This cover closes the rear of a servo motor over its encoder and carries the feedback connector. Datum: the cover's joint face and the motor axis, y up, seen from the rear; mm.

- Joint: a cross 130 across, arms 77 wide, floors of radius 63 between them; flat gasket.
- M4 threads in the bracket at (-58, 32) and its three quarter turns.
- M5 cap heads, 8.5 in diameter, stand 4.6 proud of the joint at (57, 31) and its quarter turns.
- Connector on top, 18.6 behind the joint, seat 69 above the axis: flange 38.1 square, rear shell 28.6, screws M3 on a 29.4 square.
- Inside: encoder with its own leads, 84 in diameter, reaching 26 back; a wire loop reaching 38 back, within 10 of the centre line, 13 to 40 above the axis.
- Overall depth 50 at most.
- IP65, coolant and chips; 5,000 a year.

A closed box with a sealed rim, 5,000 times a year, suits die casting in A380. Only the rim and the connector's seat are milled, and the outside is painted.

The wire loop sets the depth. Inside the middle of the end I go to 39.1 mm, and 3.5 mm of floor makes 42.6 mm overall. The screws do not need that height, so their corners drop to 37.6 mm. The 5 mm step hides a pan head and its sealing washer.

Four pockets, 9.2 mm wide at the mouth, slip over the M5 heads and locate the cover, so I need no dowels. They and the M4 screw bosses are cored from the joint, which keeps thick metal out of the corners. About 6.6 mm stays solid under each M4 head.

The wall is 3.7 mm at the joint. The pad on top thickens it to about 8 mm, which gives the connector's M3 screws their thread. These four holes break through to the inside, so the screws go in with thread lock, which also seals them against coolant. A 29.5 mm hole clears the connector's shell.

The part in CadQuery (millimetres):

```python
"""Feedback cover."""

import math
import cadquery as cq

HALF = 65  # axis to the face of an arm
ARM = 38.5  # half the width of an arm
FLOOR_R = 63
EDGE_R = 1.5
SEAM_X = 251
COVER_END_X = 289
TAIL_X = 294
FRAME_SCREW = (57, 31)  # the first of four in a pinwheel
COVER_SCREW = (-58, 32)
STOCK = 0.5  # on faces that are machined
DRAFT, CORE_DRAFT = 0.75, 1.5  # degrees
CLEAR = {3: 3.4, 4: 4.5, 5: 5.5}
ROOM_HALF, ROOM_ARM, ROOM_R, ROOM_BOSS_R, ROOM_EDGE_R = 61.3, 26.5, 59.5, 7.5, 2.5
COVER_CORING = (7.6, 31)
COVER_GAP = 0.4
COVER_X = SEAM_X + COVER_GAP
COVER_L, TAIL_L, COVER_WALL = COVER_END_X - COVER_X, TAIL_X - COVER_X, 3.5
TAIL_ARM, TAIL_STEP, TAIL_BLEND = 24.7, 52.5, 3  # the raised end
TAIL_ROOM = (59, 19, 53)
HEAD_POCKET_D, HEAD_POCKET_L = 9, 30  # they take the frame screws' heads, which locate the cover
PAD_W, PAD_H = 39, 69
FEEDBACK_SHELL = (38.1, 29.4, 31.75, 28.6)
FEEDBACK_X = 270
FEEDBACK_HOLE_D = 29.5


def pinwheel(u, v):
    """A point and its three quarter turns about the axis."""
    return [(u, v), (-v, u), (-u, -v), (v, -u)]


def square_pattern(spacing):
    return pinwheel(spacing / 2, spacing / 2)


FRAME_HOLES, COVER_HOLES = pinwheel(*FRAME_SCREW), pinwheel(*COVER_SCREW)


def from_axis(vertex):
    return math.hypot(vertex.Center().x, vertex.Center().y)


def cross(half, arm, floor, edge=EDGE_R, inset=0, bosses=()):
    """The cross, moved inwards by the inset; bosses stand in its way."""
    half, arm, floor = half - inset, arm - inset, floor - inset

    def inner(vertex):
        """Whether an arm meets the floor here."""
        p = vertex.Center()
        return from_axis(vertex) < floor + 0.1 and min(abs(p.x), abs(p.y)) < arm + 0.1

    sketch = cq.Sketch().rect(2 * half, 2 * arm).rect(2 * arm, 2 * half).circle(floor).clean()
    if bosses:
        sketch = sketch.push(bosses).circle(ROOM_BOSS_R + inset, mode="s").reset().clean()
    return (
        sketch.reset()
        .vertices()
        .filter(lambda v: not inner(v))
        .fillet(edge - inset)
        .reset()
        .vertices()
        .filter(inner)
        .fillet(edge + inset)
        .reset()
    )


def drafted(outline, start, end, angle, nose=0):
    """The outline drawn from z = start to z = end, narrowing by the draft angle; nose rounds the far edge."""
    inset = abs(end - start) * math.tan(math.radians(angle))
    prism = (
        cq.Workplane("XY", origin=(0, 0, start))
        .placeSketch(outline(0), outline(inset).moved(cq.Location(cq.Vector(0, 0, end - start))))
        .loft(ruled=True)
    )
    return prism.faces(">Z").edges().fillet(nose) if nose else prism


def pins(places, d, depth, angle, nose):
    """Tapered pins that hollow a casting from its joint face."""
    return (
        cq.Workplane("XY", origin=(0, 0, -STOCK))
        .pushPoints(places)
        .circle(d / 2)
        .extrude(depth + STOCK, taper=angle)
        .faces(">Z")
        .edges()
        .fillet(nose)
    )


def room_outline(inset):
    """The inside of bracket and cover where they meet."""
    return cross(ROOM_HALF, ROOM_ARM, ROOM_R, ROOM_EDGE_R, inset, FRAME_HOLES)


def tail_corner(inset):
    """One of the four corners that lie lower than the raised end."""
    r, side, step, far = FLOOR_R + 0.6 + inset, TAIL_ARM + inset, TAIL_STEP + inset, 1.5 * HALF
    along = math.sqrt(r**2 - step**2)
    middle = r * math.sqrt(0.5)
    return (
        cq.Sketch()
        .segment((far, side), (far, far))
        .segment((far, far), (side, far))
        .segment((side, far), (side, step))
        .segment((side, step), (along, step))
        .arc((along, step), (middle, middle), (step, along))
        .segment((step, along), (step, side))
        .segment((step, side), (far, side))
        .assemble()
        .reset()
        .vertices()
        .filter(lambda v: from_axis(v) < r - 1)
        .fillet(EDGE_R - inset)
        .reset()
        .vertices()
        .filter(lambda v: abs(from_axis(v) - r) < 0.01)
        .fillet(EDGE_R + inset)
        .reset()
    )


def tail_blend():
    """What rounds off the end of one floor between the arms."""
    r, top = FLOOR_R - (TAIL_L + STOCK) * math.tan(math.radians(DRAFT)) + 0.1, TAIL_L + 0.1
    start = math.degrees(math.asin((TAIL_ARM + EDGE_R) / (r - TAIL_BLEND)))
    x, z = r - TAIL_BLEND, top - TAIL_BLEND
    middle = TAIL_BLEND * math.sqrt(0.5)
    return (
        cq.Workplane("XZ")
        .moveTo(x, top)
        .threePointArc((x + middle, z + middle), (r, z))
        .lineTo(r + TAIL_BLEND, z)
        .lineTo(r + TAIL_BLEND, top + TAIL_BLEND)
        .lineTo(x, top + TAIL_BLEND)
        .close()
        .revolve(90 - 2 * start, (0, 0, 0), (0, 1, 0))
        .rotate((0, 0, 0), (0, 0, 1), start)
    )


FEEDBACK_AT = FEEDBACK_X - COVER_X


def cover_casting():
    face = -STOCK
    casting = drafted(lambda inset: cross(HALF, ARM, FLOOR_R, inset=inset), face, TAIL_L, DRAFT)
    corner, blend = drafted(tail_corner, TAIL_L, COVER_L, 3), tail_blend()
    for tool in (corner, blend):
        for angle in (0, 90, 180, 270):
            casting = casting.cut(tool.rotate((0, 0, 0), (0, 0, 1), angle))

    pad_low, pad_high = HALF - 2.5, PAD_H + 0.9
    pad = (
        cq.Workplane("XY", origin=(0, (pad_low + pad_high) / 2, face))
        .placeSketch(cq.Sketch().rect(PAD_W + 0.5, pad_high - pad_low).vertices().fillet(1).reset())
        .extrude(COVER_L - face, taper=DRAFT)
    )
    room = drafted(room_outline, face, COVER_L - COVER_WALL, CORE_DRAFT, nose=1)
    tail_room = drafted(
        lambda inset: cross(*TAIL_ROOM, edge=ROOM_EDGE_R, inset=inset),
        COVER_L - COVER_WALL,
        TAIL_L - COVER_WALL,
        5,
        nose=1,
    )
    return (
        casting.union(pad)
        .cut(room)
        .cut(tail_room)
        .cut(pins(FRAME_HOLES, HEAD_POCKET_D + 0.2, HEAD_POCKET_L, 2, nose=1))
        .cut(pins(COVER_HOLES, *COVER_CORING, 1.7, nose=0.8))
    )


# the joint face and the pad are machined
machined = (
    cq.Workplane("XY")
    .box(4 * HALF, 2 * HALF + PAD_H, 2 * TAIL_L, centered=(True, False, False))
    .translate((0, -2 * HALF, 0))
)
screw_holes = (
    cq.Workplane("XY", origin=(0, 0, -1))
    .pushPoints(COVER_HOLES)
    .circle(CLEAR[4] / 2)
    .extrude(2 * TAIL_L)
)
feedback_holes = (
    cq.Workplane(cq.Plane((0, PAD_H, FEEDBACK_AT), (1, 0, 0), (0, 1, 0)))
    .circle(FEEDBACK_HOLE_D / 2)
    .pushPoints(square_pattern(FEEDBACK_SHELL[1]))
    .circle(3 / 2)  # M3
    .extrude(-10)
)

result = cover_casting().intersect(machined).cut(screw_holes).cut(feedback_holes)
```
